- The last link but one of a robot arm. It swings ±122.5° between two forearm cheeks and holds the motor that turns the tool.
- Datum: where the swing axis crosses the tool axis. The cheeks' inner faces are 33 mm to either side, and their round ends reach 46.5 mm ahead. The fork's root is 60 mm behind over its middle 34 mm; above and below that it falls back 38 mm in 40, with the two corners between rounded to 25 mm radius, and the cheeks' inner edges are scooped out to let the wrist's wider front by.
- Right, 25 mm out: face of a gear output, Ø54, with eight M4 threads on Ø24 and a hole on Ø32.5 for a 4 mm dowel, which is pressed into this part. The gear's body round it is Ø62. In the middle of the output, 0.1 mm below its face, lies the end bearing of the gear's fast input shaft, Ø13 with an inner ring of Ø8.5.
- Left, 29 mm out: a journal with a Ø54 spigot and four M3 screws on Ø38. Two cables come in through its middle.
- Front, 60 mm ahead: an adapter with a Ø56 spigot and twelve M3 screws on Ø68.
- Motor on the tool axis: 40 mm square with corners cut to Ø53.6, from 58 to 16 mm ahead, then Ø31 to 31 mm behind, but for two plugs that reach 20 mm to the left.
- Peak swing torque 37 N m; 8 kg load up to 143 mm ahead.
- Dust and splashes; 300 a year.

This is a closed shell round a motor with precise seats on three sides. At 300 a year I sand-cast it in A356 with one core, then mill the front and both sides and paint it. The general wall is 4.5 mm.

The back is a barrel of 51 mm radius about the swing axis, so it passes the fork's root with 9 mm to spare while the wrist swings up to 90° either way. Past 90° the front comes round to the root, which falls back there, and at 122.5° it still clears it by 2 mm. Flats 30.5 mm from the middle run 2.5 mm clear of the cheeks.

The motor goes in from the front through a Ø54 bore. On the right a web takes the gear's output, 4 mm thick under the screw heads and 3.5 mm round them. Its screw heads stand inside, within 15.5 mm of the swing axis. The square part of the motor ends at 16 mm, so they lie beside its thinner tail.

A reamed Ø10 hole in that web carries the swing axis from one clamping to the next, so that both side seats line up. A Ø32 hole on the left lets the cables in.

CAD program (build123d, mm):

```python
"""Wrist body."""

import functools
import math
from typing import NamedTuple
from build123d import *

STOCK = 2  # left on a casting where it is machined
DRAFT = 1  # the castings part on the robot's middle plane
LEAD_IN, TICK = 0.5, 1  # the chamfer of a seat, and the depth of a zero mark
SLOT_TRAVEL, SLOT_PLAY = 0.6, 0.02  # a dowel's slot is so much longer and wider than the dowel
GLAND_W = 2
PITCH = {3: 0.5, 4: 0.7, 5: 0.8, 6: 1, 8: 1.25}
CLEAR = {3: 3.4, 4: 4.5, 5: 5.5, 6: 6.6}
RIGHT, LEFT = -1, 1


class Reducer(NamedTuple):
    """A strain wave unit with its own crossed roller bearing and lip seals. Its flange stands on z = 0; the output looks up, the input down."""
    name: str
    od: float
    flange: float
    pcd: float
    screws: int
    m: int
    body: float  # above the flange
    spigot: float  # below it; in a unit of no depth, the bore that centres an input cap
    depth: float
    out_z: float
    out_d: float
    out_pcd: float
    out_screws: int
    out_m: int
    thread: float  # its depth in the output
    pin_pcd: float
    shaft: float
    reach: float  # of the input, below the flange
    ratio: int
    rated: float
    peak: float
    grams: tuple

    @property
    def pin(self):  # the dowel that clocks the output
        return min(self.out_m, 5)


GEAR5 = Reducer("open flat unit size 17", 74, 5, 68, 12, 3, 62, 40, 0, 18.5, 54, 24, 8, 4, 5.2, 32.5, 8, 12.5, 100, 16, 37, (130, 150, 80))
GEAR6 = Reducer("flat unit size 17", 74, 12, 68, 12, 3, 62, 38, 3.5, 15, 56, 49, 6, 3, 7, 49, 16, 2, 50, 11, 23, (195, 175, 50))


def above(z, x=0, y=0):
    return Pos(x, y, z)


def side(way, y, x=0, z=0):
    """On the right or left side, y from the middle, looking out."""
    return Pos(x, way * y, z) * Rot(-90 * way, 0, 0)


def ahead(x, y=0, z=0):
    return Pos(x, y, z) * Rot(0, 90, 0)


def polar(r, angle):
    return r * math.cos(math.radians(angle)), r * math.sin(math.radians(angle))


def ring(place, pcd, count, start=None):
    """A bolt circle; by default no screw lies on the middle line."""
    start = 180 / count if start is None else start
    return [place * Pos(*polar(pcd / 2, start + 360 * k / count)) for k in range(count)]


GEAR5_Y = 43.5
WRIST_ROWS = [(0, -51, 51, 42, 4, 4, 0.15), (12, -50, 50, 42, 3.7, 3.7, 0.13), (28, -46, 46, 41, 2.8, 2.8, 0.06), (45, -41.3, 41.3, 39.3, 2.1, 2.1, 0),
              (65, -38.3, 38.3, 38.3, 2, 2, 0)]
WRIST_HALF, WRIST_WALL, WRIST_FLAT, WRIST_FACE, WRIST_BORE = 30.5, 4.5, 98, 60, 56
OUTPUT5_Y = GEAR5_Y - GEAR5.out_z
WEB5 = 4
RING_Y = 29
RING_D = 54
RING_PCD = 38
RING_HOLE = 32


class Cut(NamedTuple):
    """One machined feature. Each place lies on the finished face and looks out of the metal.
    Over is how far the metal may stand above it, cored the hole that is there before, or the diameter that a step is cut in from."""
    name: str
    kind: str  # face, pocket, contour, step (round a spigot), groove, bore, seat (H7), drill, ream (H7), slot, tap, back (a spot face behind a web), tick
    places: list
    size: object  # a diameter; a face's length and width; the outline of a pocket or a contour; a tick's length
    depth: float = 0
    over: float = 0
    cored: float = 0


def turned(*profile):
    """A solid about z from (radius, z) corners."""
    return Solid.revolve(Face(Wire.make_polygon([(r, 0, z) for r, z in profile])), 360, Axis.Z)


def rod(place, d, low, high, taper=0):
    """A round along a place's z; it narrows upward by the taper."""
    return turned((0, low), (d / 2, low), (d / 2 - (high - low) * math.tan(math.radians(taper)), high), (0, high)).moved(place)


def through(thickness, m):
    """How deep a tap goes through a wall."""
    return thickness + 2 * PITCH[m] + 0.2


def pilot_depth(cut):
    return cut.depth + 2.5 * PITCH[cut.size]


def dowel_slot(pin):
    with BuildSketch(mode=Mode.PRIVATE) as outline:
        SlotCenterToCenter(SLOT_TRAVEL, pin + SLOT_PLAY)
    return outline.face()


def tools(cut):
    """What a feature takes away."""
    if cut.kind == "face":
        tool = Solid.make_box(*cut.size, cut.over, Plane((-cut.size[0] / 2, -cut.size[1] / 2, 0)))
    elif cut.kind == "pocket":
        tool = Solid.extrude(cut.size.moved(Pos(0, 0, -cut.depth)), (0, 0, cut.depth + cut.over))
    elif cut.kind == "contour":
        rim = cut.size.outer_wire()
        tool = Solid.extrude(Face(Wire.make_circle(rim.length), [rim]).moved(Pos(0, 0, -cut.depth)), (0, 0, cut.depth + cut.over))
    elif cut.kind == "slot":
        tool = Solid.extrude(dowel_slot(cut.size), (0, 0, -cut.depth))
    elif cut.kind == "tick":
        slots = [wrapped([(way * cut.size / 2, 0, r) for way in (-1, 1)]).outer_wire().moved(above(r - cut.depth)) for r in (0.02, cut.depth + cut.over)]
        tool = Solid.make_loft(slots, ruled=True)
    else:
        r, top = cut.size / 2, cut.over
        if cut.kind == "tap":
            core = r - PITCH[cut.size] / 2
            tool = turned((0, top), (r, top), (r, -cut.depth), (core, -cut.depth), (core, -pilot_depth(cut)), (0, -pilot_depth(cut) - 0.36 * core))
        elif cut.kind == "seat":
            tool = turned((0, top + 0.1), (r + LEAD_IN, top + 0.1), (r + LEAD_IN, 0), (r, -LEAD_IN), (r, -cut.depth), (0, -cut.depth))
        elif cut.kind == "step":
            tool = turned((r, 0), (cut.cored / 2, 0), (cut.cored / 2, top), (r, top))
        elif cut.kind == "groove":
            tool = turned((r - GLAND_W / 2, 0), (r + GLAND_W / 2, 0), (r + GLAND_W / 2, -cut.depth), (r - GLAND_W / 2, -cut.depth))
        else:
            tool = turned((0, top), (r, top), (r, -cut.depth), (0, -cut.depth))
    return [tool.moved(p) for p in cut.places]


def machine(cuts):
    """Cuts the features, in their order, from the part that is being built."""
    for cut in cuts:
        add(tools(cut), mode=Mode.SUBTRACT)


def output_cuts(gear, place, web, turn=0, dowel="ream"):
    """The holes of a piece that is screwed to a reducer's output. The pilot centres it and the dowel clocks it;
    here the dowel's hole is reamed round, and a radial slot is the other choice."""
    return [Cut("Output screws", "drill", ring(place, gear.out_pcd, gear.out_screws), CLEAR[gear.out_m], web),
            Cut("Dowel", dowel, ring(place, gear.pin_pcd, 1, turn), gear.pin, web)]


def zero_mark(place, length):
    """A vee along the place's x. Two of them face each other across each joint, and line up at its zero."""
    return Cut("Zero mark", "tick", [place], length, TICK, 1.5)


LEVEL = Location(Plane((0, 0, 0), (0, 0, 1), (1, 0, 0)))


def even(rows, count):
    """Rows at even steps, on curves that pass through the given ones and never overshoot them."""
    steps = [math.hypot(b[0] - a[0], max(abs(v - u) for u, v in zip(a[1:4], b[1:4]))) for a, b in zip(rows, rows[1:])]
    rates = [[(v - u) / h for u, v in zip(a, b)] for a, b, h in zip(rows, rows[1:], steps)]
    slopes = [rates[0], *([2 * p * q / (p + q) if p * q > 0 else 0 for p, q in zip(a, b)] for a, b in zip(rates, rates[1:])), rates[-1]]
    out = []
    for i in range(count):
        s, k = i * sum(steps) / (count - 1), 0
        while k < len(steps) - 1 and s > steps[k]:
            s, k = s - steps[k], k + 1
        t, h = s / steps[k], steps[k]
        out.append([(1 + 2 * t) * (1 - t) ** 2 * a + t * (1 - t) ** 2 * h * p + t * t * (3 - 2 * t) * b + t * t * (t - 1) * h * q
                    for a, b, p, q in zip(rows[k], rows[k + 1], slopes[k], slopes[k + 1])])
    return out


def section(frame, at, low, high, half, full_low, full_high, crown=0, lean=0, shift=0):
    """A limb's outline at one place: two smooth halves that meet on its sides."""
    plane, mid, halves = Plane(frame * Pos(0, 0, at) * Rot(0, lean, 0)), (low + high) / 2 + shift, []
    for reach, way, full in ((high - mid, 1, full_high), (low - mid, -1, full_low)):
        points = []
        for k in range(25):
            s, c = math.sin(k * math.pi / 24), math.cos(k * math.pi / 24)
            size = ((s * s + crown * c * c) ** (full / 2) + abs(c) ** full) ** (-1 / full)
            points.append(plane.from_local_coords((mid + reach * size * s, way * half * size * c * (1 + crown ** (full / 2)) ** (1 / full))))
        halves.append(Edge.make_spline(points, [plane.x_dir * reach * w * math.pi / 24 for w in (1, -1)], parameters=list(range(25)), scale=False))
    return Wire(halves)


def limb(frame, rows, wall=0):
    """A loft through the rows, closed at the first one by a barrel about the joint; with a wall, the room inside it."""
    wires = [section(frame, *row) for row in even([(r[0], r[1] + wall, r[2] - wall, r[3] - wall, *r[4:]) for r in rows], 16)]
    trunk, rim = Solid.make_loft(wires), wires[0].edges()[0]
    a, b = rim @ 0, rim @ 1
    way = math.copysign(1, ((a + b) / 2 - trunk.center()).dot((b - a).cross(rim @ 0.5 - a)))
    return trunk.fuse(Solid.revolve(Face(Wire([rim, Edge.make_line(a, b)])), 180, Axis(a, (b - a) * way))).solid()


def slab(outline, y0, y1):
    """A side view's outline, drawn on XY, as a prism across the robot."""
    return Solid.extrude(outline.moved(side(RIGHT, -y0)), (0, y1 - y0, 0))


def drafted(x0, x1, z0, z1, half):
    """A block across the parting that narrows by the draft to either side."""
    def outline(y):
        less = abs(y) * math.tan(math.radians(DRAFT))
        return Wire.make_polygon([(x0 + less, y, z0 + less), (x1 - less, y, z0 + less), (x1 - less, y, z1 - less), (x0 + less, y, z1 - less)])
    return Solid.make_loft([outline(y) for y in (-half, 0, half)], ruled=True)


def rounded(x0, x1, z0, z1, r):
    with BuildSketch(mode=Mode.PRIVATE) as outline:
        with Locations(((x0 + x1) / 2, (z0 + z1) / 2)):
            RectangleRounded(x1 - x0, z1 - z0, r)
    return outline.face()


def wrapped(circles):
    """The outline of a band drawn tight round circles (x, y, radius), listed anticlockwise."""
    normals = [math.atan2(b[1] - a[1], b[0] - a[0]) - math.acos((a[2] - b[2]) / math.dist(a[:2], b[:2])) for a, b in zip(circles, circles[1:] + circles[:1])]
    on = lambda c, t: (c[0] + c[2] * math.cos(t), c[1] + c[2] * math.sin(t))
    edges = []
    for k, circle in enumerate(circles):
        start, end = normals[k - 1], normals[k]
        edges += [Edge.make_three_point_arc(on(circle, start), on(circle, start + (end - start) % math.tau / 2), on(circle, end)),
                  Edge.make_line(on(circle, end), on(circles[(k + 1) % len(circles)], end))]
    return Face(Wire(edges))


@functools.cache
def wrist_skin():
    form = limb(LEVEL, WRIST_ROWS)
    with BuildPart() as skin:
        add(form)
        add(drafted(-80, WRIST_FACE + 1.5 * STOCK, -80, 80, 60), mode=Mode.INTERSECT)
        add([rod(side(way, WRIST_HALF + STOCK), WRIST_FLAT - 2 * STOCK, 0, 15, -3) for way in (RIGHT, LEFT)], mode=Mode.SUBTRACT)
        add(rod(side(RIGHT, OUTPUT5_Y + STOCK), GEAR5.out_d - 3 * STOCK, 0, 15, -10), mode=Mode.SUBTRACT)
    return skin.solid()


@functools.cache
def wrist_room():
    """Takes the motor that turns the tool."""
    inside = limb(LEVEL, WRIST_ROWS, WRIST_WALL)
    with BuildPart() as room:
        add(inside)
        add(slab(rounded(-60, 46, -60, 60, 1), -21.5, 22), mode=Mode.INTERSECT)
        add(rod(side(RIGHT, OUTPUT5_Y), RING_HOLE - 1, -WEB5 - STOCK, 0), mode=Mode.SUBTRACT)  # under the heads of the output screws
        add(rod(ahead(WRIST_FACE), WRIST_BORE - 2 - 2 * STOCK, -18, 14))
        add(rod(side(LEFT, 0), RING_HOLE - 2 * STOCK, 15, WRIST_HALF + 10))
    return room.solid()


WRIST_CUTS = [
    Cut("Front face", "face", [ahead(WRIST_FACE)], (88, 88), over=2.5 * STOCK),
    Cut("Motor bore", "bore", [ahead(WRIST_FACE)], WRIST_BORE - 2, 20, cored=WRIST_BORE - 2 - 2 * STOCK),
    Cut("Adapter seat", "seat", [ahead(WRIST_FACE)], WRIST_BORE, 5, cored=WRIST_BORE - 2),
    Cut("Adapter screws", "tap", ring(ahead(WRIST_FACE), GEAR6.pcd, GEAR6.screws), GEAR6.m, 9.3),
    Cut("Flats", "bore", [side(way, WRIST_HALF) for way in (RIGHT, LEFT)], WRIST_FLAT, over=10),
    Cut("Reducer recess", "bore", [side(RIGHT, OUTPUT5_Y + 3)], GEAR5.body + 1.5, over=WRIST_HALF - OUTPUT5_Y - 3),
    Cut("Output pilot", "seat", [side(RIGHT, OUTPUT5_Y + 3)], GEAR5.out_d, 3),
    *output_cuts(GEAR5, side(RIGHT, OUTPUT5_Y), WEB5 + STOCK),
    Cut("Datum", "ream", [side(RIGHT, OUTPUT5_Y)], 10, WEB5 + STOCK),  # carries the axis from one clamping to the next, and clears the end bearing's inner ring
    zero_mark(side(LEFT, WRIST_ROWS[-1][3] + 0.4, WRIST_FACE - 7), 9),
    Cut("Ring seat", "seat", [side(LEFT, WRIST_HALF)], RING_D, WRIST_HALF - RING_Y, cored=RING_HOLE - 2 * STOCK),
    Cut("Cable hole", "bore", [side(LEFT, RING_Y)], RING_HOLE, 7.5, cored=RING_HOLE - 2 * STOCK),
    Cut("Spot face", "bore", [side(LEFT, WEB5 - OUTPUT5_Y)], RING_HOLE - 0.4, over=STOCK + 0.5),
    Cut("Ring screws", "tap", ring(side(LEFT, RING_Y), RING_PCD, 4), 3, through(7, 3)),
]

skin, room = wrist_skin(), wrist_room()
with BuildPart() as wrist:
    add(skin)
    add(room, mode=Mode.SUBTRACT)
    machine(WRIST_CUTS)

result = wrist.part
```
